This panel forms the top and rear of a slope mower's lift-off hood, which one person carries, so the whole hood must stay under 25 kg. From the centreline, the nose face and the ground, its inner edges meet the nose and side panels at ±355, 0, 815; ±538, 139, 833; ±445, 1020, 945; ±523, 1680, 850; ±562, 1733, 803; ±562, 1895, 660; and ±562, 1895, 501 mm. A 750 × 491 mm hatch with 42 mm corners lies flush in the slope behind the 945 mm ridge, its front edge 91 mm down. Its hinges take M5 screws at ±128 and ±164, 71.5 mm down, and its latch one at 604 mm on the centreline. Cooling air enters above a rain tray that is 320 mm wide and runs from 90 to 580 mm behind the nose. Rear switches within ±200 mm, at 564 mm height, must be reachable. We need 200 a year, for outdoor use.

Weight settles the material. The panel is about 1.66 m² after its openings, so 2 mm aluminium 5052 weighs 9 kg. Steel of that thickness would weigh 26 kg and break the limit alone.

All the given edges lie on four flat facets. One laser-cut blank, folded along three straight lines, makes the bonnet, roof, rear slope and tail without a seam across the top. It unfolds to about 2.14 × 1.12 m, inside a standard 2.5 × 1.25 m sheet. The folds have a 10 mm inside radius.

The roof opening is 756 × 497 mm, which leaves 3 mm round the hatch. Five 5.5 mm holes take the hinge and latch screws. The air inlet is a leaf-shaped cutout, 252 mm wide and 235 to 549 mm behind the nose, so it lies wholly over the rain tray. At the rear a notch 600 mm wide runs from the lower edge up to 625 mm, leaving 100 mm for a hand on each side of the switches.

The part in CadQuery (millimetres):

```python
"""Hood top, placed as on the mower: x from the centreline, y toward the rear with the nose face at -850, z up from the ground."""

from itertools import pairwise, product as grid
from math import atan2, cos, tan
import cadquery as cq

SIDES = (1, -1)  # left, right
clear = {3: 3.4, 4: 4.5, 5: 5.5, 6: 6.6, 8: 9, 10: 11, 12: 13.5, 16: 17}  # clearance holes
hood_t = 2
soft_bend = 10
nose_x = 355
nose_y = -850
nose_top = 815
side_x, corner_y, side_bottom, side_top = 562, -692, 501, 803
ridge_x, ridge_y, ridge_z = 445, 170, 945
crown_y, crown_z, tail_y, tail_z = 830, 850, 1045, 660
panel_notch = (300, 625)  # half width and top of the opening for the switches
leaf = [(0, -301), (28, -359), (40, -350), (40, -425), (81, -387), (84, -403), (126, -393), (109, -445),
        (125, -446), (72, -509), (92, -530), (73, -542), (76, -568), (4, -545), (4, -615)]
hatch_half, hatch_front, hatch_rear, hatch_corner, hatch_gap = 378, 88, 585, 45, 3  # down the slope from the ridge
hinge_x = 146
hinge_holes = (18, 18)
hinge_v, latch_v = hatch_front + hatch_gap / 2, hatch_rear + 19


def panel_plane(front, rear):
    """The plane of a panel: x across the hood, y toward the panel's rear edge, normal outward."""
    run = cq.Vector(0, rear[1] - front[1], rear[2] - front[2])
    return cq.Plane((0, front[1], front[2]), (1, 0, 0), cq.Vector(1, 0, 0).cross(run))


def inset(a, b, setback):
    """The point between a and b that lies setback from the panel edge through a."""
    return a + (b - a) * (setback / abs(b.y - a.y))


def fold(t, r, *panels):
    """Sheet metal of thickness t and bend radius r, from the left edges of its panels on the inner face of the sheet.

    The panels are symmetric, run from front to rear and each bends down from the one before.
    """
    planes = [panel_plane(panel[0], panel[-1]) for panel in panels]
    turns = [a.zDir.getAngle(b.zDir) for a, b in pairwise(planes)]
    setbacks = [0, *[r * tan(turn / 2) for turn in turns], 0]

    parts, widths = [], []
    for plane, panel, front, rear in zip(planes, panels, setbacks, setbacks[1:]):
        half = [plane.toLocalCoords(cq.Vector(*p)) for p in panel]
        half[0], half[-1] = inset(half[0], half[1], front), inset(half[-1], half[-2], rear)
        outline = [(p.x, p.y) for p in half] + [(-p.x, p.y) for p in reversed(half)]
        parts.append(cq.Workplane(plane).polyline(outline).close().extrude(t))
        widths.append((half[0].x, half[-1].x))

    for k, turn in enumerate(turns):
        start, end = planes[k].zDir, planes[k + 1].zDir
        middle = (start + end).normalized()
        centre = planes[k + 1].origin - middle * (r / cos(turn / 2))

        def at(way, radius):
            p = centre + way * radius
            return p.y, p.z

        parts.append(
            cq.Workplane("YZ")
            .moveTo(*at(start, r))
            .threePointArc(at(middle, r), at(end, r))
            .lineTo(*at(end, r + t))
            .threePointArc(at(middle, r + t), at(start, r + t))
            .close()
            .extrude(min(widths[k][1], widths[k + 1][0]), both=True)
        )

    sheet = parts[0]
    for part in parts[1:]:
        sheet = sheet.union(part, tol=1e-4)
    return sheet


def facet_x(z):
    return side_x + (ridge_x - side_x) * (z - side_top) / (ridge_z - side_top)


def bonnet_z(y):
    return nose_top + (ridge_z - nose_top) * (y - nose_y) / (ridge_y - nose_y)


def chamfer_point(share):
    y = nose_y + share * (corner_y - nose_y)
    return nose_x + share * (side_x - nose_x), y, bonnet_z(y)


misses = [facet_x(z) - x for x, _, z in map(chamfer_point, (0, 1))]
brow = chamfer_point(misses[0] / (misses[0] - misses[1]))  # where bonnet, side facet and corner meet
nose = (nose_x, nose_y, nose_top)
ridge, crown = (ridge_x, ridge_y, ridge_z), (facet_x(crown_z), crown_y, crown_z)
shoulder = (side_x, crown_y + (tail_y - crown_y) * (crown_z - side_top) / (crown_z - tail_z), side_top)
tail = (side_x, tail_y, tail_z)
bonnet_slope = atan2(ridge_z - nose_top, ridge_y - nose_y)
bonnet = panel_plane(nose, ridge)
roof = panel_plane(ridge, crown)
hatch_size = (2 * hatch_half, hatch_rear - hatch_front)
hatch_v = (hatch_front + hatch_rear) / 2
fixed_holes = [(s * hinge_x + k * hinge_holes[0], hinge_v - hinge_holes[1]) for s, k in grid(SIDES, SIDES)] + [(0, latch_v)]


def up_bonnet(y):
    return (y - nose_y) / cos(bonnet_slope)


def make_hood_top():
    top = fold(hood_t, soft_bend,
               [nose, brow, ridge],
               [ridge, crown],
               [crown, shoulder, tail],
               [tail, (side_x, tail_y, side_bottom)])
    inlet = (  # leaf-shaped air inlet
        cq.Workplane(bonnet)
        .polyline([(x, up_bonnet(y)) for x, y in leaf] + [(-x, up_bonnet(y)) for x, y in leaf[:0:-1]])
        .close()
        .extrude(2 * hood_t, both=True)
    )
    hatch = (
        cq.Workplane(roof)
        .center(0, hatch_v)
        .placeSketch(cq.Sketch().rect(*hatch_size).vertices().fillet(hatch_corner))
        .extrude(2 * hood_t, both=True)
    )
    holes = cq.Workplane(roof).pushPoints(fixed_holes).circle(clear[5] / 2).extrude(2 * hood_t, both=True)
    notch = (
        cq.Workplane("XZ", origin=(0, tail_y, side_bottom))
        .placeSketch(cq.Sketch().rect(2 * panel_notch[0], 2 * (panel_notch[1] - side_bottom)).vertices().fillet(15))
        .extrude(2 * hood_t, both=True)
    )
    return top.cut(inlet).cut(hatch).cut(holes).cut(notch)


result = make_hood_top()
```
